- Rear wall of a small mains actuator; closes the gear room and locates the gears.
- Datum: output shaft's axis; z = 0 on the back face, inward positive. A steel wall lies at z -2.
- Fits inside a housing: x -17 to 92.5, y ±31, sides drafted 1 degree.
- Output hub: 22 mm journal, z 0 to 4.
- Fixed gear pins, 20 mm long from z 0: 4 mm at (34, 0), gear from z 4, about 200 N sideways at this end; 3 mm at (57.8, 3.3), gear from z 9. The housing holds their far ends, from z 13.2 and z 17.7.
- Sliding 3 mm pin at (66.8, -16.9); its end moves from z 2.5 down to z -1.5, and its clip comes down to z 5.2.
- A fixed 10 mm stud head enters to z 4 at (82, 0), takes 85 N along y, and may be off along x.
- Steel plate above, underside z 13.5, to be supported at (-11, ±17) and (17, ±27.5).
- 2.9 mm screws from behind: heads at z 6 at (-12.5, ±26); at z 16 at (27, ±24.5), (86, 24.5), (86, -24).
- 5,000 yearly.

Seats, bearings and screw bosses in one piece call for a moulding. I use flame-retardant PC-ABS, since this is a mains case, with a 2 mm floor.

The hub turns in a 22.2 mm bore with a raised rim. The fixed pins are pressed into seats 0.02 mm under size. On the 4 mm pin, 200 N over 4 x 3.8 mm is 13 MPa. Both seats are closed by a boss that stands 1 mm out of the back, so a pin can't be driven through; that leaves 1 mm to the steel wall. The sliding pin gets a 3.1 mm through hole in a boss that ends at z 5, just short of the clip.

The stud's slot is 10.4 mm wide, which holds the reaction, and 14 mm long, which lets the case float 2 mm each way. Its floor is closed. The screw bosses are cored 6 mm wide from behind, so the heads sink in and the tall bosses stay thin-walled. Four posts stop 0.2 mm under the steel plate.

CAD program (FreeCAD, mm):

```python
"""Base."""

import math
import FreeCAD as App
import Part
from FreeCAD import Vector

NOSE = -19
TAIL = 94.5
HALF = 33
CORNER = 5
DECK = 20
WALL = 2
DRAFT = 1
GAP = 0.15
CEILING = DECK - WALL
PUSH = 4
FITTING_Y = -15
FITTING_SCREWS = [(86, FITTING_Y - 9), (86, FITTING_Y + 9)]
CASE_SCREWS, CASE_SEAT = [(-12.5, 26), (-12.5, -26)], 6
COVER_SCREWS, COVER_SEAT = [(27, 24.5), (27, -24.5), (86, 24.5), FITTING_SCREWS[0]], CEILING - WALL
TAIL_STUD = 82
MESHES = [(0.5, 14, 48), (0.6, 14, 60), (0.8, 12, 48), (1, 12, 56)]
BEARINGS = [195, -66, 8, 0]  # the direction from each wheel to its pinion
FIRST_Z, SECOND_Z, THIRD_Z, SECTOR_Z = (10, 13, 19.5), (9, 13.5, 17.5), (4, 9.5, 13), (4, 9)
HUB_END = 22
PIN_D = 3
SLOW_PIN_D = 4
PIN_TIGHT = 0.02
CLIP_Z = FIRST_Z[0] - 0.8
STOP_PLATE_T = 4.5
STOP_POSTS = [(-11, 17), (-11, -17), (17, 27.5), (17, -27.5)]


def polar(r, angle, about=(0, 0)):
    return about[0] + r * math.cos(math.radians(angle)), about[1] + r * math.sin(math.radians(angle))


AXES = [(0, 0)]  # of motor, first, second and third gear and hub, worked back from the hub
for (module, small, large), bearing in zip(MESHES[::-1], BEARINGS[::-1]):
    AXES = [polar(module * (small + large) / 2, bearing, AXES[0])] + AXES
FIRST, SECOND, THIRD, HUB = AXES[1:]


def rod(places, d, z0, z1):
    """Straight bosses or holes."""
    return [Part.makeCylinder(d / 2, z1 - z0, Vector(x, y, z0)) for x, y in places]


def boss(places, d, root, tip):
    """Drafted bosses or cored holes, d across at the tip."""
    height = abs(tip - root)
    radii = d / 2 + height * math.tan(math.radians(DRAFT * 0.6)), d / 2
    if tip < root:
        radii = radii[::-1]
    return [Part.makeCone(*radii, height, Vector(x, y, min(root, tip))) for x, y in places]


def outline(centres, r, z):
    """Rounded rectangle or slot about its arc centres, anticlockwise from the lower right."""
    turn = 360 / len(centres)
    arcs = [
        Part.makeCircle(r, Vector(x, y, z), Vector(0, 0, 1), i * turn - 90, (i + 1) * turn - 90)
        for i, (x, y) in enumerate(centres)
    ]
    edges = []
    for arc, following in zip(arcs, arcs[1:] + arcs[:1]):
        start = arc.valueAt(arc.LastParameter)
        end = following.valueAt(following.FirstParameter)
        edges += [arc, Part.LineSegment(start, end).toShape()]
    return Part.Wire(edges)


def drafted(centres, r, height):
    """Rounded block from z = 0, narrowing upwards."""
    top_r = r - height * math.tan(math.radians(DRAFT))
    return Part.makeLoft([outline(centres, r, 0), outline(centres, top_r, height)], True, True)


inset = WALL + GAP
left, right, side = NOSE + CORNER, TAIL - CORNER, HALF - CORNER
plan = [(right, -side), (right, side), (left, side), (left, -side)]
base = drafted(plan, CORNER - inset, WALL)

for places, seat in ((CASE_SCREWS, CASE_SEAT), (COVER_SCREWS, COVER_SEAT)):
    base = (
        base.fuse(boss(places, 8.4, WALL, seat + WALL))
        .cut(boss(places, 6, 0, seat))
        .cut(rod(places, 3.2, seat, seat + WALL))
    )

base = base.fuse(boss([HUB], HUB_END + 2 * WALL, WALL, SECTOR_Z[0] - 0.2))
base = base.cut(boss([HUB], HUB_END + 0.2, SECTOR_Z[0], 0))

for at, d, top in ((THIRD, SLOW_PIN_D, THIRD_Z[0]), (SECOND, PIN_D, SECOND_Z[0])):
    base = (
        base.fuse(boss([at], 2 * d, WALL, top - 0.2))
        .fuse(boss([at], 2 * d, 0, -1))
        .cut(rod([at], d - PIN_TIGHT, 0, top))
    )

base = base.fuse(boss(STOP_POSTS, 3, WALL, CEILING - STOP_PLATE_T - 0.2))
base = base.fuse(boss([FIRST], 5.6, WALL, CLIP_Z - PUSH - 0.2))
base = base.cut(boss([FIRST], PIN_D + 0.1, FIRST_Z[0], 0))

# tail slot for the stud's head
reach = (14 - 10.4) / 2
tail = [(TAIL_STUD + reach, 0), (TAIL_STUD - reach, 0)]
base = base.fuse(drafted(tail, 10.4 / 2 + WALL, 4.5 + WALL))
base = base.cut(drafted(tail, 10.4 / 2, 4.5))

result = base.removeSplitter()
Part.show(result)
```
